A toy puppy has a separate black nose, let into its white muzzle from the front. Here f is the distance forwards from the head's seam and z the height above the neck's seat; all sizes are in mm.

- Muzzle window: 21.2 wide, z 25.5 to 35.3 at f 31, shrinking by 5.5 % for each mm backwards. The muzzle's skin is foremost at f 35.7.
- Two nostril floors, 3.2 × 1.7 ovals at x ±2.9, z 25.1, slanted 25°, belong to the muzzle and stand in the window's lower edge.
- Face behind it: surface at f 27.5.
- One 2 × 8 tapping screw from inside the face, head at f 24.5, z 30, on the middle line.
- A child pulls with 70 N; the nose must not come off, since it is small enough to swallow.
- Front limit: f 42.
- 100,000 a year are needed.

Because the nose could be swallowed, it isn't left to glue: a screw from inside the face holds it. A post 4 mm across reaches back to the face and takes about 5 mm of the screw, 3.4 mm of it at full thread. A pull of 70 N shears that thread with 70 / (π × 2 × 3.4) = 3.3 MPa, which ABS carries easily.

The outline follows the muzzle's window, about 0.08 mm smaller at each side. It narrows backwards, so it goes in easily from the front, and the screw draws it in until its post stands on the face; the small gap round it stays open. Its lower edge is notched for the nostril floors.

The front bulges 2 mm beyond the muzzle, to f 37.7. Behind its front the nose is hollowed to a skin of about 2 mm, so it cools nearly evenly, at the post's root too. There the screw's hole runs on to f 35.7, 2 mm behind the front, and the post's wall of 1.4 mm adds little. The screw's tip is at f 32.5, but a hole that ended 2 mm past it, at f 34.5, would leave 3.2 mm of plastic, and a faint sink could show. A crease 0.5 mm wide and 0.25 mm deep runs up the middle.

It is injection moulded in black, drawn forwards, and needs no paint or slide.

The part in build123d (millimetres):

```python
"""Nose."""

import math
from functools import cache
from typing import NamedTuple
from build123d import *

class Lobe(NamedTuple):
    """A rounded body about its fullest point. Each pair runs minus, plus; a power of 2 is an ellipse, and 3 is fuller."""

    at: tuple
    x: tuple  # how far it reaches each way
    y: tuple
    z: tuple
    full: tuple = (2, 2)  # power of its section
    ends: tuple = (2, 2)  # power of its profile
    along: str = "z"
    lean: float = 0  # mm back for each mm up
    lift: float = 0  # how far its front end rises


THIN = 1.2  # how deep the nose's rim reaches under the muzzle's skin
DRAFT = 1
NOSE_TAPER = 0.055
SEATED = 0.03  # under a moulding that lies on another
SHORT = 8
PILOT = 1.6
BOSS = 4.2
HEAD = Lobe((0, 0, 26.5), (31, 31), (27.5, 24), (21.5, 34), (2.5, 2.1), (2.8, 2.15))
MUZZLE = Lobe((0, -17, 19), (21, 21), (18.7, 18), (10, 17.7), (2.1, 1.8), (4, 2), "y")
NOSE = Lobe((0, -31, 30), (10.8, 10.8), (6.7, 6), (7.7, 5.2), (1.7, 2.4), (2.2, 2), "y")
NOSE_OUTLINE = [(0, 35.3), (4.7, 35), (8.4, 33.9), (10.6, 31.7), (9.2, 29.8), (6.4, 27.9), (3.6, 26.4), (0, 25.5)]
NOSTRIL = (2.9, 25.1)
NOSTRIL_SIZE = (1.6, 0.85)
NOSTRIL_SLANT = 25
NOSE_CREASE, NOSE_CREASE_TOP = 0.5, 33.3
SNOUT_SCREWS = {"nose": [(0, -24.5, 30)], "muzzle": [(-13, -23, 22), (13, -23, 22)], "jaw": [(-7, -14.6, 10.1), (7, -14.6, 10.1)]}  # their seats
FORWARD = (0, -1, 0)
FAR = 100


def reach(turn, power):
    return (abs(math.cos(turn)) ** power + abs(math.sin(turn)) ** power) ** (-1 / power)


def loop(points):
    return Wire([Edge.make_spline([Vector(p) for p in points], periodic=True, parameters=list(range(len(points) + 1)))])


@cache
def lobe(form, inset=0.0, rings=12, spokes=32):
    """The lobe as one smooth loft, or the one that lies an inset under its skin."""
    x, y, z = ([r - inset for r in pair] for pair in (form.x, form.y, form.z))
    long, high = (z, y) if form.along == "z" else (y, z)
    sections = []
    for k in range(-rings, rings + 1):
        turn = k / rings * math.radians(88)
        rise, size = (reach(turn, form.ends[k > 0]) * f(turn) for f in (math.sin, math.cos))
        points = []
        for j in range(spokes):
            about = math.tau * (j / spokes + 1 / 8)
            c, s = math.cos(about), math.sin(about)
            r = size * reach(about, form.full[s > 0])
            u, v, w = r * c * x[c > 0], r * s * high[s > 0], rise * long[k > 0]
            points.append(Vector(form.at) + Vector((u, v + form.lean * w, w) if form.along == "z" else (u, w, v + form.lift * max(-rise, 0) ** 3)))
        sections.append(loop(points))
    return Solid.make_loft(sections)


def block(x=(-FAR, FAR), y=(-FAR, FAR), z=(-FAR, FAR)):
    return Solid.make_box(*(abs(b - a) for a, b in (x, y, z)), Plane(origin=(min(x), min(y), min(z))))


def both(half):
    return (-half, half)


def post(at, way, d, length, draft=DRAFT):
    """A round post or hole that starts with the diameter d and widens by its draft."""
    plane = Plane(origin=at, z_dir=way)
    return Solid.make_cone(d / 2, d / 2 + length * math.tan(math.radians(draft)), length, plane) if draft else Solid.make_cylinder(d / 2, length, plane)


def window(half, y, taper, gap=0.0):
    """An opening that is alike left and right, has its size at y and narrows to the back."""
    middle, width = (half[0][1] + half[-1][1]) / 2, max(x for x, _ in half)
    outline = half + [(-x, z) for x, z in half[-2:0:-1]]
    sizes = {y + depth: 1 - taper * depth - gap / width for depth in (-12, 9)}
    return Solid.make_loft([loop([(x * size, at, middle + (z - middle) * size) for x, z in outline]) for at, size in sizes.items()], ruled=True)


def nostrils(gap=0.0):
    with BuildPart() as pair:
        with BuildSketch(Plane.XZ.offset(20)):
            for side in both(1):
                with Locations((side * NOSTRIL[0], NOSTRIL[1])):
                    Ellipse(*(r + gap for r in NOSTRIL_SIZE), rotation=side * NOSTRIL_SLANT)
        extrude(amount=30)
    return pair.part


def nose_window(gap=0.0):
    """The muzzle's opening for the nose; it leaves a floor in each nostril."""
    with BuildPart() as opening:
        add(window(NOSE_OUTLINE, NOSE.at[1], NOSE_TAPER, gap))
        add(nostrils(gap), mode=Mode.SUBTRACT)
    return opening.part


@cache
def make_nose():
    seat = SNOUT_SCREWS["nose"][0]
    with BuildPart() as bed:
        add([lobe(MUZZLE, THIN), lobe(NOSE, 2)])
        add(post(seat, FORWARD, BOSS - 0.2, 14), mode=Mode.SUBTRACT)
    with BuildPart() as crease:
        add(block(both(NOSE_CREASE / 2), (-FAR, NOSE.at[1]), (NOSTRIL[1], NOSE_CREASE_TOP)))
        add(lobe(NOSE, NOSE_CREASE / 2), mode=Mode.SUBTRACT)
    with BuildPart() as nose:
        add(lobe(NOSE))
        add(nose_window(0.08), mode=Mode.INTERSECT)
        add(bed.part, mode=Mode.SUBTRACT)
        add(lobe(HEAD, -SEATED), mode=Mode.SUBTRACT)
        add(crease.part, mode=Mode.SUBTRACT)
        add(post(seat, FORWARD, PILOT, SHORT + 3.2, 0), mode=Mode.SUBTRACT)  # on to the skin, so that the post's root leaves no sink
    return nose.part


result = make_nose()
```
